- The upright of a rolling lamp, between the base and a swivel bearing.
- Datum: the pole's lower end, z = 0.
- Foot: the lowest 40 mm stand in a steel socket of 22.3 mm bore. A mild steel plug with an 18.6 mm spigot, 20 mm long, is welded in from below.
- Top: the end must lie at z = 938. A brass bushing, 19.53 mm over its lands and 48 mm long, is pressed in, and its 21.6 mm lip rests on the end.
- An M5 set screw enters the bushing from the back, 34 mm below the top end.
- Load: 27 N m of bending over the whole length.
- Dry rooms, wiped often.
- 3,000 a year.

Stock welded tube in S235, 22 × 1.5 mm, fits the socket and the plug as it comes, and it welds well. It is sawn to 938 mm.

The top is reamed to 19.5 mm for 52 mm, since a tube's own bore is too rough and uneven for a press fit of 0.03 mm. The extra 4 mm keeps the bushing's end off the step. This leaves a wall of 1.25 mm.

A 5.3 mm hole goes through the back wall only, 34 mm below the end. It clears the M5 screw, whose thread is in the bushing. This is the weakest section: about 310 mm³ with the hole on the stretched side, so 27 N m gives about 87 MPa, well below the 235 MPa yield. The plain tube at the foot has 464 mm³ and sees 58 MPa.

The pole is coated black after welding, with the reamed bore masked.

The model, in FreeCAD:

```python
"""Pole."""

import FreeCAD as App
import Part
from FreeCAD import Vector

HUB_Z = 125
STAND_H = 1029
POLE_D, POLE_WALL = 22, 1.5
ADAPTER_SOCKET = 44
PLUG_HEAD_H = 8
BUSH_LIP = 2
SEAT_D, SEAT_L = 19.5, 52  # the pole is reamed for the bushing
GROOVE_D = 8
GROOVE_Z = -36
SET_HOLE = 5.3
POLE_Z = HUB_Z - ADAPTER_SOCKET  # the adapter's floor
POLE_L = STAND_H - BUSH_LIP - POLE_Z - PLUG_HEAD_H

SET_SCREW = Vector(0, GROOVE_D / 2, POLE_L + BUSH_LIP + GROOVE_Z)  # its tip

set_hole = Part.makeCylinder(SET_HOLE / 2, POLE_D, SET_SCREW, Vector(0, 1, 0))

bore = Part.makeCylinder(POLE_D / 2 - POLE_WALL, POLE_L)
seat = Part.makeCylinder(SEAT_D / 2, SEAT_L, Vector(0, 0, POLE_L - SEAT_L))

pole = Part.makeCylinder(POLE_D / 2, POLE_L).cut(bore).cut(seat).cut(set_hole)

result = pole
Part.show(result)
```
